An upright UV-C lamp is held down in its socket by a spring at its top. Something must sit between the two and keep the lamp centred. Heights are from the lamp's top face.

- Lamp end: ceramic, 18 mm across.
- Spring: 16 mm outside, 1 mm wire, lower end at +2, pressing with about 6 N.
- Guide: a fixed steel bore of 22 mm. At -7.5 it narrows to 20.8.
- The part must follow a lamp that is up to 3 mm short, and must not drop out when there is no lamp.

To change a lamp, the technician lifts it 12 mm and swings its foot out, so it leans by up to 6 degrees in the part. It must not bind or chip the ceramic. The place is warm and lit by UV-C, and it can't be greased. 600 a year.

It slides dry, beside ceramic, in heat and UV-C. PTFE suits all of that, and a simple round part is turned from rod.

The outside is 21.8, an easy slide in the 22 mm bore. It is also 1 mm larger than the 20.8 throat, so the cup is caught there when no lamp holds it up. Its skirt ends at -4, which leaves 3.5 mm to the ledge. That covers a lamp 3 mm short.

A floor 2 mm thick lies between lamp and spring. Above it a recess of 16.6, 2 deep, centres the spring.

Below it the lamp's pocket is 18.4 wide, but straight for only 1 mm. From there it flares to 19.8 at the mouth, about 13 degrees a side, so the lamp can lean by 6 without levering on the rim. The floor has an 8 mm hole.

The model, in build123d:

```python
"""Lamp cup."""

from build123d import *

LAMP_BASE_D = 18
STUB_BORE = 22
CUP_H = 8
CUP_SEAT = 4
SPRING_D = 16
LEAD = 0.5  # lead-in chamfer


def outline(points):
    """A face through (x, y) corners; a third number chamfers the corner, or rounds it if it is negative."""
    with BuildSketch(mode=Mode.PRIVATE) as sketch:
        Polygon(*[p[:2] for p in points], align=None)
        for x, y, size in (p for p in points if len(p) == 3):
            corner = sketch.vertices().sort_by_distance((x, y, 0))[0]
            chamfer(corner, size) if size > 0 else fillet(corner, -size)
    face = sketch.sketch.face()
    return face if face.normal_at().Z > 0 else -face


def turned(*points):
    """The body of revolution about z through (radius, z) corners."""
    return Solid.revolve(Plane.XZ * outline(points), 360, Axis.Z)


r, lamp, spring, top = STUB_BORE / 2 - 0.1, LAMP_BASE_D / 2 + 0.2, SPRING_D / 2 + 0.3, CUP_H - CUP_SEAT
with BuildPart() as cup:  # its mouth flares, so that the lamp can lean in it
    add(turned((4, 0), (lamp, 0), (lamp, -1), (r - 1, -CUP_SEAT), (r, -CUP_SEAT, 0.2), (r, top, LEAD), (spring, top), (spring, 2), (4, 2)))

result = cup.part
```
